Closes the motor of a robot joint, and carries the rotor's rear bearing and the brake's solenoid. Heights are from the motor carrier's end face, angles about the rotor's axis.

- Carrier: 93 mm outside; three M3 threads, 7 deep, on an 86.5 mm circle at 60°, 180° and 300°. Spacers with 10 mm studs screw into them.
- Bearing 25 × 37 × 7 from height 0, with a 1 mm wave spring (60 N) above it.
- A 32 mm collar turns with the shaft above the bearing. The brake's star turns from 11.2 up.
- Solenoid: M12 × 1 barrel, 26.5 mm off the axis at 120°, set by turning. Its pin takes 66 N sideways.
- Motor leads: a 4.2 mm bundle in a bush of 6.5 mm, 36.5 off the axis at 270°.
- Windings end 1.4 below the face.
- The closed motor passes through a 95.4 mm bore.
- 150 a year.

The bearing must run true to the carrier, so one piece locates on the carrier's outside and holds the bearing. I turn it from 6061: a 2 mm deep lip fits over the 93 mm diameter, and the 37 mm seat is bored to the same H6 grade.

The lip is only 1 mm thick. That makes the shield 95 mm across, and it just passes the 95.4 mm bore.

The plate is 4 mm thick. The 10 mm studs then keep 6 mm of thread in the carrier, and the solenoid gets a tapped hole that it can be adjusted in. The same studs clamp the shield, so it needs no screws of its own.

The bearing seat is 8 mm deep, for bearing and spring. A 40 mm hub surrounds it and ends at 9.5, which is 1.7 under the star. Its 33.5 mm opening backs the spring and clears the collar.

The part in CadQuery (millimetres):

```python
"""Large end shield. The carrier's end face, from which the brief's heights count, lies at z = SHIELD_Z = 0.9."""

import math
import cadquery as cq


class LARGE:
    carrier_d = 93
    stator_d = 80
    post_pcd = 86.5
    lead_r = stator_d / 2 - 3.5  # where the phases leave the winding


class SMALL:
    cap_top = 58
    high_post = 20


LEAD = 0.5
CAP_SCREW_SINK = 3
CAP_BOSS = 3.5
BOARD_T = 1.6
LOW_POST = 25
SHIELD_T, SHIELD_LIP, SHIELD_HUB_D = 4, (1, 2), 40
BOARD_Z = SMALL.cap_top - CAP_SCREW_SINK - CAP_BOSS - SMALL.high_post - BOARD_T
SHIELD_Z = BOARD_Z - LOW_POST - SHIELD_T
BEARING_D = 37
BEARING_W = 7
BEARING_RELIEF_D = 33.5
WAVE_SPRING_H = 1
LEAD_HOLE_D = 6.5
JOURNAL_TOP = SHIELD_Z + BEARING_W
SOLENOID_D = 12
PIN_R = 26.5
SOLENOID_AT = 120
MOTOR_LEAD_AT = 270
CLEAR = {3: 3.4}


def polar(r, degrees):
    return r * math.cos(math.radians(degrees)), r * math.sin(math.radians(degrees))


def chamfered(corners):
    """Corners of a polygon; a third number breaks that corner by so much."""
    out = []
    for k, (u, v, *size) in enumerate(corners):
        for far in (corners[k - 1], corners[(k + 1) % len(corners)]) if size else ():
            share = size[0] / math.dist((u, v), far[:2])
            out.append((u + (far[0] - u) * share, v + (far[1] - v) * share))
        out += [] if size else [(u, v)]
    return out


def shield_section(s):
    """Caps the carrier; the rear bearing floats in it against a wave spring."""
    rim, lip, top, bore = s.carrier_d / 2 + SHIELD_LIP[0], SHIELD_Z - SHIELD_LIP[1], JOURNAL_TOP + WAVE_SPRING_H, BEARING_RELIEF_D / 2
    return chamfered([
        (s.carrier_d / 2, lip, 0.3), (rim, lip, 0.3), (rim, SHIELD_Z + SHIELD_T, 0.3), (SHIELD_HUB_D / 2, SHIELD_Z + SHIELD_T), (SHIELD_HUB_D / 2, top + 1.5, LEAD),
        (bore, top + 1.5), (bore, top), (BEARING_D / 2, top), (BEARING_D / 2, SHIELD_Z, LEAD), (s.carrier_d / 2, SHIELD_Z)])


s = LARGE

shield = (
    cq.Workplane("XZ")
    .polyline(shield_section(s)).close()
    .revolve(360, (0, 0, 0), (0, 1, 0))
)

result = (
    shield
    .copyWorkplane(cq.Workplane("XY", origin=(0, 0, SHIELD_Z + SHIELD_T)))
    .pushPoints([polar(s.post_pcd / 2, 60 + 120 * k) for k in range(3)])
    .hole(CLEAR[3])
    .pushPoints([polar(PIN_R, SOLENOID_AT)])
    .hole(SOLENOID_D)
    .pushPoints([polar(s.lead_r, MOTOR_LEAD_AT)])
    .hole(LEAD_HOLE_D)
)
```
